The front wheel of a solar toy car turns with this short axle, which lies between two bearing walls 8 mm apart. Measured from the middle of the gap, the plastic wheel's hub reaches from 3.0 mm on one side to 3.7 mm on the other and has a 2 mm bore; the bearing slots are 2.15 mm wide, saddles press down on the axle with up to 30 N each at about 5.2 mm on both sides, and the room ends at 7 mm. The wheel is pressed on once, must come to rest in the middle by itself, and rolls at some 200 rpm outdoors in full sun without lubrication; the yearly need is 50,000.

The bearing slots call for 2 mm journals. Under a full load the bending stress is 30 x 5.2 / 0.785 = 200 MPa, which C10C hardened by cold working should carry.

To stop the wheel in the middle, the axle has a 4.4 mm collar, 0.7 mm thick, with its inner face 3 mm from the centre. Its outer face then lies at 3.7 mm, the same as the hub's far end, so the wheel has 0.3 mm of side play both ways.

Heading suits this quantity. The collar takes 3.4 mm of wire, 1.7 diameters, which can be upset in one blow, while turning would waste most of a 4.4 mm bar.

Beside the collar a 2 mm long knurl stands 0.1 mm over the diameter and bites into the hub. The rest stays smooth as pilot and journal. The length of 13 mm takes both ends under the saddles and leaves 0.5 mm to the end walls. Nickel plating keeps rust off; as the car also meets damp ground, it should be about 10 µm thick, within the sizes drawn.

The part in OpenSCAD (millimetres):

```openscad
// Front axle.

$fn = 96;

LEAD_IN = 0.3;
WHEEL_W = 6.0;
HUB_PROUD = 0.7;
AXLE_D = 2.0;
KNURL = 0.1;  // a knurl raises the diameter by KNURL
KNURL_L = 2.0;
COLLAR_D = 4.4;
COLLAR_L = HUB_PROUD;
SHOULDER = WHEEL_W / 2;
FRONT_AXLE_L = 13.0;

// A solid of revolution about Z through [radius, z] points; both ends close on the axis.
module turned(profile) {
    rotate_extrude()
        polygon(concat(
            [[0, profile[0][1]]],
            profile,
            [[0, profile[len(profile) - 1][1]]]
        ));
}

// [radius, z] from an axle's shoulder to its end: the knurl, then the plain pilot and journal.
function wheel_seat(middle, end, backing) =
    let (shoulder = middle - SHOULDER, plain = AXLE_D / 2, raised = (AXLE_D + KNURL) / 2)
    [
        [backing / 2, shoulder], [raised, shoulder], [raised, shoulder + KNURL_L],
        [plain, shoulder + KNURL_L + LEAD_IN], [plain, end - LEAD_IN], [plain - LEAD_IN, end],
    ];

// Its collar stops the wheel midway between the journals, and is the thrust face on that side.
function front_axle_profile() =
    let (end = FRONT_AXLE_L / 2, back = -SHOULDER - COLLAR_L, plain = AXLE_D / 2)
    concat(
        [[plain - LEAD_IN, -end], [plain, LEAD_IN - end], [plain, back], [COLLAR_D / 2, back]],
        wheel_seat(0, end, COLLAR_D)
    );

turned(front_axle_profile());  // the straight knurl is drawn as a plain band over its crests
```
